- A blue headlight for the nose of a toy drone. It carries light from inside the nose to the front, where it should show from the side too.
- It goes in from inside, through a round hole, 2.52 mm across, in a PA6 wall about 2 mm thick.
- Measured from the wall's inner face: a circuit board's edge stands 2.35 mm behind it, and the cover above the hole ends 3.5 mm in front of it.
- It must survive knocks from fingers and furniture edges, which push it inward, and must not rattle.
- No tool reaches it after assembly.
- Two on each craft, 60,000 a year.

Polycarbonate is clear and tough enough for a piece that takes knocks. I mould it in blue, so there is no film or paint to wear.

To show from the side, the barrel runs 5.05 mm forward of the wall's inner face, 1.5 mm past the cover, and ends in a rounded tip. A flange, 3.8 mm across and 1 mm thick, stops it against the wall and leaves 1.35 mm to the circuit board.

A bump pushes the lens back out of its hole, so grip matters. The 2.6 mm barrel is already slightly tight in the hole. Six ribs near the flange stand at 2.8 mm and crush as it goes in, which takes up the moulding tolerance without glue. They slope away toward the tip, so that the lens starts straight. The mould parts at the flange's bearing face.

The part in CadQuery (millimetres):

```python
"""Headlight lens. Along z, from the face of its flange that bears on the frame."""

import math
import cadquery as cq

LEAD_IN = 0.3
LENS_SEAT_X = 31.5
LENS_D = 2.6
LENS_TIP = 36.4
LENS_FLANGE_D, LENS_FLANGE_T = 3.8, 1.0
LENS_RIBS_D = 2.8
LENS_RIB_L = 1.8

r, tip = LENS_D / 2, LENS_TIP - LENS_SEAT_X + 0.15

# The rounded tip: an arc tangent to the tapered side and to the flat end
round_r = r - 0.2
taper = math.atan2(0.06, tip - 2.4)
round_x = r - 0.06 + round_r * (math.tan(taper) - 1 / math.cos(taper))
round_start = (round_x + round_r * math.cos(taper), tip - round_r + round_r * math.sin(taper))

lens = (
    cq.Workplane("XZ")
    .moveTo(0, -LENS_FLANGE_T)
    .lineTo(LENS_FLANGE_D / 2, -LENS_FLANGE_T)
    .lineTo(LENS_FLANGE_D / 2, 0)
    .lineTo(r, 0)
    .lineTo(r, 2.4)
    .lineTo(*round_start)
    .tangentArcPoint((round_x, tip), relative=False)
    .lineTo(0, tip)
    .close()
    .revolve(360, (0, 0, 0), (0, 1, 0))
)

rib = (
    cq.Workplane("XZ")
    .polyline([
        (r - 0.1, 0),
        (LENS_RIBS_D / 2, 0),
        (LENS_RIBS_D / 2, LENS_RIB_L - 0.5),
        (r - 0.1, LENS_RIB_L + LEAD_IN),
    ])
    .close()
    .extrude(0.15, both=True)
)
for k in range(6):
    lens = lens.union(rib.rotate((0, 0, 0), (0, 0, 1), 30 + 60 * k))

result = lens
```
